This cover closes the top and rear of a round floor robot. Coordinates start on the floor under its centre, y forward, z up, in mm. Six chassis posts end at z 44 and bring screws up at (±49, 107), (±129, −3) and (±90, −86). A two-part top panel, underside z 71.5, lies on it: the front part's screw bosses end at z 65 at (±88, 70), (±44, 69) and (±28, 88), and the rear part swings on 3 mm pins at x ±65, y 76.5, z 68.6. A bin lifts out of a well 112 wide, from y −62.3 to 19.2. A bumper of radius 150 covers the front from y 7, with sensors behind it below z 56. Fan air leaves rearward at x 35 to 63, z 27 to 45. Two boards hang under the cover: the button board, top z 62.2, on screws at (±29, 112), and the sensor board, whose shroud ends at z 52.6, on three screws at radius 132, at 50, 98 and 130 degrees from +x. Two buttons reach down through the deck at radius 43.3 to 50.3 about (0, 71), up to 29 degrees either side of forward, and a buzzer sounds below (−14.5, 66.7). An 8 mm magnet at (0, −116) keeps the panel's rear part shut. The chassis wall for the power switch and charging socket stands at x 141, y −35 to −9, up to z 57.6. The chassis edge, z 20.5 to 23, has radius 143 in front and 146.7 at the rear, and a water tank fills the rear from y −53, up to z 20.2. Picked up by hand, the robot weighs 25 N. We need 100,000 a year.

The cover is wide and thin, and carries many fixings, so I mould it in ABS. The deck and walls are 3 mm thick, and the outer wall has 1 degree of draft. Ribs 2 mm wide and 6 mm deep stiffen the deck round its openings.

Six cored bosses come down to z 44 for thread-forming 2.9 mm screws. The robot's 25 N is about 4 N on each. The front panel's screws go up through cups, so no heads show on top.

The hinge seats are slots open at the top. The pins drop in from above, and the mould needs no side core there. Ahead of y 24 the wall is open from z 16 to 56 for the sensors. Four slots of 28 × 2.6 mm on each side form the vents, and one slide makes them all. The sprue stands on a pad that ends at z 71.3, hidden under the top panel.

The part in CadQuery (millimetres):

```python
"""Shell."""

import math
import cadquery as cq

WALL = 3.0
SKIN = 2.5
DRAFT, RIB_DRAFT, PIN_DRAFT = 1.0, 0.6, 0.5
PILOT = {2: 1.55, 2.2: 1.75, 2.6: 2.05, 2.9: 2.3}  # thread-forming screw: its hole in a boss
CLEAR = {2.2: 2.5, 2.6: 2.9, 2.9: 3.3}
BOSS = {2: 4.4, 2.2: 4.8, 2.6: 5.4, 2.9: 6.0}
SIDES = (-1, 1)
BODY_R = 150
SHELF = 20.5
DECK = 67.5
SHELF_TOP = SHELF + SKIN
DECK_TOP = DECK + WALL
FLANGE_R = 143
SKIRT_Z, SKIRT_R = 16, 142.3
LEDGE_TOP, DECK_R = 66.6, 126
BAND_R, BAND_Z = 138, 68.4  # inner edge of the sloping band round the panel
FRONT_OPEN_Y, FRONT_OPEN_Z = 24, 56  # the shell is open behind the bumper
TANK_BAY_Y = -44
SHELL_SCREWS = [(s * x, y) for x, y in ((49, 107), (129, -3), (90, -86)) for s in SIDES]
POST_TOP = 44
VENT_X, VENT_W, VENT_H, VENT_ZS = 49, 28, 2.6, (28.5, 33.5, 38.5, 43.5)
PANEL_X, PANEL_Y, PANEL_W, PANEL_TOP = 141, -22, 26, 57.6  # wall for power switch and socket
SPRUE_AT, SPRUE_TOP = (0, 42), 71.3  # a pad on the deck that takes the sprue
SEAM_Y, SEAM = 62, 1.4
RING_Y = 71
KEY_IN, KEY_OUT, KEY_ANGLE = 43.3, 50.3, 29
HINGE_X = 65
HINGE_Y = 76.5
HINGE_Z = 68.6
HINGE_W = 22
HINGE_PIN = 3
NECK_R, NECK_T, HINGE_HALF = HINGE_Y - SEAM_Y + SEAM / 2, 3.8, HINGE_W / 2 + 3
FASCIA_SCREWS = [(s * x, y) for x, y in ((88, 70), (44, 69), (28, 88)) for s in SIDES]  # one each side of a hinge arm takes the lid's stop
CUP_Z = 65  # where the fascia's bosses stand
MAGNET_AT, MAGNET_Z, MAGNET_D = (0, -116), 69.4, 8
BUZZER = (-14.5, 66.7)
BUMPER_Z = 20.2
PCB_T = 1.6
KEYS_Z = 60.6
KEYS_SCREWS = [(s * 29, 112) for s in SIDES]
EYES_R = 132
EYES_BOSS_ANGLES = (50, 98, 130)
SHROUD_TOP = 52.6
WELL_X = 56
WELL_Y0 = -62.3
WELL_Y1 = 19.2


def polar(r, angle, centre=(0, 0)):
    return centre[0] + r * math.cos(math.radians(angle)), centre[1] + r * math.sin(math.radians(angle))


def lean(height, angle=DRAFT):
    return height * math.tan(math.radians(angle))


def mirrored(rooms):
    """Rooms (x0, x1, y0, y1) of the right side, for both sides."""
    return [(s * x0, s * x1, y0, y1) for s in SIDES for x0, x1, y0, y1 in rooms]


EYES_SCREWS = [polar(EYES_R, a) for a in EYES_BOSS_ANGLES]
DECK_RIBS = [(-70, 70, -100, -98), (-45, 45, 74, 76), *mirrored([
    (69, 71, -100, 54), (70, 112, -52, -50), (44, 46, 74, 100), (24, 26, -120, -68), (25, 70, -76, -74), (12, 70, 26, 28), (12, 70, 52, 54)])]


def sector(r0, r1, a0, a1, centre, z0, z1, angle=DRAFT):
    """Part of a drafted ring, from angle a0 to a1."""
    ring = posts([centre], 2 * r1, z0, z1, angle).cut(posts([centre], 2 * r0, z0, z1, -angle))
    wedge = (
        cq.Workplane("XY", origin=(0, 0, z0))
        .polyline([centre, polar(2 * r1, a0, centre), polar(2 * r1, a1, centre)])
        .close()
        .extrude(z1 - z0, taper=angle)
    )
    return ring.intersect(wedge)


def pad(room, z0, z1, r=0, angle=DRAFT):
    """A drafted block or pocket over room = (x0, x1, y0, y1), with corner radius r. It narrows from z0 to z1."""
    x0, x1, y0, y1 = room
    plane = cq.Plane(((x0 + x1) / 2, (y0 + y1) / 2, z0), (1, 0, 0), (0, 0, 1 if z1 > z0 else -1))
    plan = cq.Workplane(plane).rect(abs(x1 - x0) - 2 * r, abs(y1 - y0) - 2 * r)
    if r:
        plan = plan.offset2D(r)
    return plan.extrude(abs(z1 - z0), taper=angle)


def posts(points, d, z0, z1, angle=RIB_DRAFT):
    """Round drafted posts or wells, d across at z0."""
    height = abs(z1 - z0)
    post = cq.Solid.makeCone(
        d / 2, d / 2 - lean(height, angle), height, cq.Vector(0, 0, z0), cq.Vector(0, 0, 1 if z1 > z0 else -1))
    return cq.Workplane("XY").pushPoints(points).eachpoint(lambda loc: post.moved(loc))


def holes(points, d, z0, z1):
    return cq.Workplane("XY", origin=(0, 0, z0)).pushPoints(points).circle(d / 2).extrude(z1 - z0)


def pilots(points, screw, mouth, floor):
    """Cored holes for thread-forming screws; they have their size at the middle of the thread."""
    return posts(points, PILOT[screw] + 0.05, mouth, floor, PIN_DRAFT)


def bosses(body, points, screw, root, tip, floor):
    """Adds bosses for thread-forming screws, cored from the tip to the height floor."""
    return body.union(posts(points, BOSS[screw], tip, root, -RIB_DRAFT)).cut(pilots(points, screw, tip, floor))


def turned(profile):
    """Revolves a profile of (r, z) points about Z."""
    return cq.Workplane("XZ").polyline(profile).close().revolve(360, (0, 0, 0), (0, 1, 0))


def wall_r(z):
    """The radius of the outer wall, which leans in by the draft."""
    return BODY_R - lean(z - BUMPER_Z)


def behind(body, y, z, angle):
    """Keeps what lies behind a wall that passes y at height z, and leans back by the angle."""
    wall = cq.Plane((0, y, z), (1, 0, 0), (0, *polar(1, angle)))
    return body.cut(cq.Workplane(wall).rect(400, 400).extrude(200))


def shell_skin():
    # Up the rear wall, over the lip and down the sloping band
    rear = (
        cq.Workplane("XZ")
        .moveTo(0, SKIRT_Z)
        .lineTo(wall_r(SKIRT_Z), SKIRT_Z)
        .lineTo(wall_r(66), 66)
        .lineTo(148.3, 69.8)
        .threePointArc((147.4, 70.9), (146, 71.3))
        .threePointArc((144.7, 71.1), (143.6, 70.5))
        .lineTo(143, 70.1)
        .lineTo(BAND_R, BAND_Z)
        .lineTo(DECK_R + 3, BAND_Z)
        .lineTo(DECK_R, DECK_TOP)
        .lineTo(0, DECK_TOP)
        .close()
        .revolve(360, (0, 0, 0), (0, 1, 0))
    )
    skirt = turned([(0, SKIRT_Z), (SKIRT_R, SKIRT_Z), (SKIRT_R - lean(LEDGE_TOP - SKIRT_Z), LEDGE_TOP), (DECK_R + 5, LEDGE_TOP), (DECK_R, DECK_TOP), (0, DECK_TOP)])
    return behind(rear, 0.5, SKIRT_Z, DRAFT).union(skirt)


def shell_room():
    low, ledge = SKIRT_Z - 1, LEDGE_TOP - WALL
    rear = turned([(0, low), (wall_r(low) - WALL, low), (wall_r(66) - WALL, 66), (145, 67.8), (BAND_R + 0.5, BAND_Z - WALL), (DECK_R + 2, BAND_Z - WALL), (DECK_R - 1, DECK), (0, DECK)])
    skirt = turned([(0, low), (SKIRT_R - WALL, low), (SKIRT_R - WALL - lean(ledge - low), ledge), (DECK_R + 4, ledge), (DECK_R - 1, DECK), (0, DECK)])
    return behind(rear, 0.5 - WALL, SKIRT_Z, DRAFT).union(skirt)


def make_shell():
    shell = shell_skin().cut(shell_room())
    # Room for the chassis flange, the bumper's sensors and the tank
    shell = shell.cut(posts([(0, 0)], 2 * FLANGE_R + 0.8, SKIRT_Z - 1, SHELF_TOP))
    shell = shell.cut(pad((-160, 160, FRONT_OPEN_Y, 160), SKIRT_Z, FRONT_OPEN_Z))
    shell = shell.cut(pad((-170, 170, -170, TANK_BAY_Y + 6), SKIRT_Z - 1, SHELF, angle=48))
    # Notch for the power switch, and the vents
    shell = shell.cut(pad((PANEL_X - 1, 160, PANEL_Y - PANEL_W / 2 - 0.6, PANEL_Y + PANEL_W / 2 + 0.6), SKIRT_Z - 1, PANEL_TOP + 0.3, angle=RIB_DRAFT))
    shell = shell.cut(
        cq.Workplane("XZ", origin=(0, -DECK_R, 0))
        .pushPoints([(s * VENT_X, z) for s in SIDES for z in VENT_ZS])
        .slot2D(VENT_W, VENT_H)
        .extrude(BODY_R - DECK_R)
    )
    # Openings for the bin and the buttons
    shell = shell.cut(pad((-WELL_X - 0.5, WELL_X + 0.5, WELL_Y0 - 0.5, WELL_Y1 + 0.5), DECK - 1, DECK_TOP + 1, 2))
    shell = shell.cut(sector(KEY_IN - 1.5, KEY_OUT + 1.5, 88 - KEY_ANGLE, 92 + KEY_ANGLE, (0, RING_Y), DECK - 1, DECK_TOP + 1))
    shell = shell.cut(posts([(BUZZER[0] + dx, SEAM_Y + dy) for dx in (-4, 0, 4) for dy in (0, 4)], 2.4, DECK - 1, DECK_TOP))  # sound holes under the seam
    # Slots and pin seats for the lid's hinges
    for x in (-HINGE_X, HINGE_X):
        shell = shell.union(pad((x - HINGE_HALF - 2, x + HINGE_HALF + 2, HINGE_Y - 4, HINGE_Y + 5), DECK, DECK - 3))
        shell = shell.cut(pad((x - HINGE_W / 2 - 0.4, x + HINGE_W / 2 + 0.4, HINGE_Y - NECK_R - NECK_T - 1, HINGE_Y + 2.9), DECK - 4, DECK_TOP + 1))
        shell = shell.cut(
            cq.Workplane("YZ", origin=(x, HINGE_Y, HINGE_Z + 2))
            .slot2D(4 + HINGE_PIN + 0.3, HINGE_PIN + 0.3, 90)
            .extrude(HINGE_HALF + 0.3, both=True)
        )
    # Cups for the fascia's screws and the catch magnet
    shell = shell.union(posts(FASCIA_SCREWS, 10.4, DECK, CUP_Z - 2, DRAFT))
    shell = shell.cut(posts(FASCIA_SCREWS, 6.2, CUP_Z, DECK_TOP, -DRAFT))
    shell = shell.cut(holes(FASCIA_SCREWS, CLEAR[2.6], CUP_Z - 2, CUP_Z))
    shell = shell.union(posts([MAGNET_AT], MAGNET_D + 4, DECK, MAGNET_Z - 3.8, DRAFT))
    shell = shell.cut(holes([MAGNET_AT], MAGNET_D + 3.6, MAGNET_Z - 0.2, DECK_TOP))
    shell = shell.cut(holes([MAGNET_AT], MAGNET_D + 0.15, MAGNET_Z - 2.2, MAGNET_Z))
    # Bosses for the chassis and the two boards
    shell = bosses(shell, SHELL_SCREWS[:2] + SHELL_SCREWS[4:], 2.9, DECK + 0.5, POST_TOP, DECK - 0.5)
    shell = bosses(shell, SHELL_SCREWS[2:4], 2.9, LEDGE_TOP - 0.2, POST_TOP, LEDGE_TOP - WALL)
    shell = bosses(shell, KEYS_SCREWS, 2.6, DECK, KEYS_Z + PCB_T, DECK + 0.6)
    shell = bosses(shell, EYES_SCREWS, 2.6, LEDGE_TOP - 0.5, SHROUD_TOP, LEDGE_TOP - WALL)
    shell = shell.union(posts([SPRUE_AT], 7, DECK_TOP, SPRUE_TOP))
    for room in DECK_RIBS:
        shell = shell.union(pad(room, DECK, DECK - 6, angle=RIB_DRAFT))
    return shell


result = make_shell()
```
